A cam follower's needles must be kept apart and parallel while they roll between a fixed stud and a turning ring. The cage does this.

Requirements:
- 26 needles, 2 mm in diameter and 11.8 mm long, evenly spaced on a 23.99 mm pitch circle.
- The stud's raceway inside is 21.98 mm; the ring's bore outside is 26 mm. The cage should touch neither.
- Flat hardened end stops stand 14.6 mm apart, and the cage must float between them.
- Before the stud goes in, the needles must not drop inwards.
- The cage turns at up to 1,735 rpm, in grease, from -20 to +120 °C. It carries no cam load, only the push of the needles.
- 20,000 cages are needed a year.

Because only the needles push on it, thin steel is enough. Pockets are punched in 0.8 mm DC01 strip, which is rolled round, laser welded and case hardened against wear. The seam falls at a pocket, so the weld crosses only the two end rings.

Rolled to 22.8 mm inside and 24.4 mm outside, the strip spans the pitch circle and the bars guide the needles on their flanks. It stays about 0.4 mm off the raceway and 0.8 mm off the ring.

The pockets are 2.03 mm wide at mid-thickness. Rolling closes them to 1.93 mm at the inner face, so a 2 mm needle cannot fall through. That leaves bars 0.82 mm wide and end rings of 1.1 mm, both wider than the strip is thick, as the punch needs. Pockets 12 mm long give each needle 0.2 mm of end play, and a length of 14.2 mm gives the cage 0.4 mm.

CAD program (CadQuery, mm):

```python
"""Cage. A punched strip, rolled round and welded at the pocket on +x; it bends at the pockets, and the bars keep their width."""

from math import pi, tan
import cadquery as cq

NEEDLES = 26
CAGE_ID, CAGE_T, CAGE_W = 22.8, 0.8, 14.2
POCKET_W, POCKET_L, POCKET_R = 2.03, 12, 0.3  # in the flat strip
CAGE_MID_R = (CAGE_ID + CAGE_T) / 2

inner, outer = (
    cq.Sketch()
    .rect(POCKET_W + 2 * out * tan(pi / NEEDLES), POCKET_L)
    .vertices()
    .fillet(POCKET_R)
    for out in (-CAGE_T, CAGE_T)
)
pocket = (
    cq.Workplane("YZ", origin=(CAGE_MID_R - CAGE_T, 0, 0))
    .placeSketch(inner, outer.moved(cq.Location(cq.Vector(0, 0, 2 * CAGE_T))))
    .loft()
)

cage = (
    cq.Workplane("XY")
    .circle(CAGE_ID / 2 + CAGE_T)
    .circle(CAGE_ID / 2)
    .extrude(CAGE_W / 2, both=True)
)
for i in range(NEEDLES):
    cage = cage.cut(pocket.rotate((0, 0, 0), (0, 0, 1), i * 360 / NEEDLES))

result = cage
```
